A robot's folding intake swings on two links, one near each end of a 12.7 mm hexagonal cross shaft. Each link is a 6 mm plate of 6061 aluminium with a matching hexagon through a round eye 40 mm across. This part helps one link to take the shaft's torque: up to 46 N m, all of it on one side if the other hangs free. It sits on the shaft against the link's inner face, where 19 mm are free along the shaft, and a 19 mm spacer tube presses on its other face. The robot runs indoors, and two parts are needed a year.

The link alone is too thin. With 46 N m on 6 mm of hexagon, the pressure at the corners reaches about 285 MPa, above the yield of 6061. A hub 12 mm thick triples the length to 18 mm and brings it down to about 95 MPa.

The hub is a 38 mm disc, just inside the link's eye, laser-cut from 6061 plate. The hexagon is broached to 12.8 mm so that the hub slides onto the shaft.

Four M4 threads on a 14 mm radius tie it to the link. The hub takes two thirds of the torque, so each screw passes on 30.7 / (4 × 0.014) = 550 N, which is light for M4. At that radius about 5 mm of metal stays between thread and hexagon, and 3 mm outside the thread.

The part in CadQuery (millimetres):

```python
"""Link hub."""

import math
import cadquery as cq

M4 = 4
HEX_BORE = 12.8
HEX_HUB_D, HEX_HUB_L, HEX_HUB_SCREWS = 38, 12, 14  # screwed inside each lower link, it shares the cross shaft's torque


hub = (
    cq.Workplane("XY")
    .circle(HEX_HUB_D / 2)
    .polygon(6, HEX_BORE / math.cos(math.radians(30)))
    .polarArray(HEX_HUB_SCREWS, 45, 360, 4)
    .circle(M4 / 2)
    .extrude(HEX_HUB_L)
)

result = hub
```
